- Job: keep a rod wiper in the top of a cylinder cover. It carries no air pressure, only the wiper's drag.
- Cover (aluminium), measured down from its top face: a recess 70 mm wide to 1 mm, then 64 mm wide to a flat floor at 5 mm.
- Wiper 50 x 58 x 4/7: its foot is 58 mm wide and 4 mm high and stands on that floor. Above the foot the wiper is 55.8 mm wide, and its lip rises past the top face.
- The head of the machine comes down to 3 mm above the top face.
- It has to stay put without attention for the unit's life, in conveyor dust, at 5 to 60 °C.
- 1,500 a year.

The wiper's foot needs a cover that cannot work loose, and there is no room for screws. A turned ring in 6061-T6, pressed in, does it. Being aluminium like the cover, it keeps its grip as the temperature changes.

The press diameter is 64.08 mm in the 64 mm recess. Inside, a 58 mm counterbore 4 mm deep takes the foot, which leaves a wall of 3 mm. A 1 mm lip with a 56 mm bore closes over the foot and clears the wiper's upper part.

The outer lip is 69.9 mm wide, so it goes into the upper recess freely. Its underside is 4.1 mm above the ring's lower face, where the recess would allow 4.0. The ring therefore seats on the floor and not on its lip, and its top ends flush at 5 mm. The edges are broken by 0.5 mm to start the press.

CAD program (CadQuery, mm):

```python
"""Gland ring. z = 0 is its lower face, on the recess's floor 5 mm below the cover's top face; z points up."""

import cadquery as cq

EDGE = 0.5  # broken edges and lead-ins
RING_D, RING_T, RING_BORE, RING_PRESS = 70, 5, 56, 0.08  # holds the wiper
RING_SEAT_D, RING_LIP, RING_PLAY = 64, 1, 0.1  # it is pressed in below its lip, which leaves a wall of 4 to the cover's 12 mm sockets, 42 from the axis
WIPER_D = 58
WIPER_FOOT = 4


def half_section(points):
    return cq.Workplane("XZ").polyline([(d / 2, z) for d, z in points]).close()


RING_FIT_D, RING_LIP_Z = RING_SEAT_D + RING_PRESS, RING_T - RING_LIP + RING_PLAY
RING_OUTSIDE = [(RING_FIT_D - 2 * EDGE, 0), (RING_FIT_D, EDGE), (RING_FIT_D, RING_LIP_Z), (RING_D - RING_PLAY, RING_LIP_Z),
                (RING_D - RING_PLAY, RING_T - EDGE), (RING_D - RING_PLAY - 2 * EDGE, RING_T)]
RING_INSIDE = [(WIPER_D + 2 * EDGE, 0), (WIPER_D, EDGE), (WIPER_D, WIPER_FOOT), (RING_BORE, WIPER_FOOT), (RING_BORE, RING_T - EDGE), (RING_BORE + 2 * EDGE, RING_T)]

ring = half_section([*RING_OUTSIDE, *RING_INSIDE[::-1]]).revolve(360, (0, 0, 0), (0, 1, 0))

result = ring
```
